We need the outer jacket of a small water-cooled condenser, 2,000 a year. It holds mains water round a bundle of straight tubes 34.5 mm across, which slides in from one end.

Take one end of the jacket as datum. Each end enters a 38.3 mm seat, 3 mm deep, and stops on a shoulder whose opening is 37 mm. The two shoulders are 286 mm apart. Two hose sockets with 11.5 mm bores and feet cut to a 19 mm radius are welded on in one line, at 28 and 258 mm.

Water is at 6.9 bar, tested at 9 bar. The hot tubes also stretch the jacket with 7.2 kN in a normal run. It meets mains water and damp air, is welded to 304 stainless at both ends, and is on show. Our stock tube stops at 25 mm diameter.

The seats and the bundle leave little choice of diameter: 38 mm outside gives 0.3 mm of play in the seats, and a 1.2 mm wall leaves a 35.6 mm bore, 0.55 mm clear of the bundle on each side. The wall also overlaps the 37 mm shoulder by 0.5 mm all round.

Pull governs the wall, not pressure. Hoop stress at 9 bar is 0.9 × 17.8 / 1.2 = 13 MPa. The 7.2 kN pull gives about 58 MPa on the 125 mm² left beside a port, with a higher peak at the hole's edge, under the socket's foot.

I use 304, like the pieces it is welded to. As this size is beyond stock tube, it is laser cut from sheet, rolled, seam welded and polished to a plain 286 mm cylinder. The two 11.5 mm ports are drilled in a jig, 28 mm from the ends, and match the socket bores.

The model, in OpenSCAD:

```openscad
// Shell. Along z, about its middle; the ports look to +x.

$fn = 192;

LENGTH = 300; // over the outer faces of the end flanges, 7 mm beyond the shell at each end
SHELL_D = 38;
SHELL_WALL = 1.2;
PORT_FROM_FACE = 35;
FLANGE_L = 10;
SEAT_DEPTH = 3; // the shell goes so far into the flange's seat, up to a shoulder
PORT_D = 11.5; // the sockets' bore, and the hole in the shell
SEAT_Z = FLANGE_L - SEAT_DEPTH;
SHELL_L = LENGTH - 2 * SEAT_Z;
SHELL_BORE = SHELL_D - 2 * SHELL_WALL;
PORTS_Z = [PORT_FROM_FACE - LENGTH / 2, LENGTH / 2 - PORT_FROM_FACE];
eps = 0.01;

module ports() {
    for (z = PORTS_Z)
        translate([0, 0, z])
            rotate([0, 90, 0])
                cylinder(d = PORT_D, h = SHELL_D);
}

difference() {
    cylinder(d = SHELL_D, h = SHELL_L, center = true);
    cylinder(d = SHELL_BORE, h = SHELL_L + 2 * eps, center = true);
    ports();
}
```
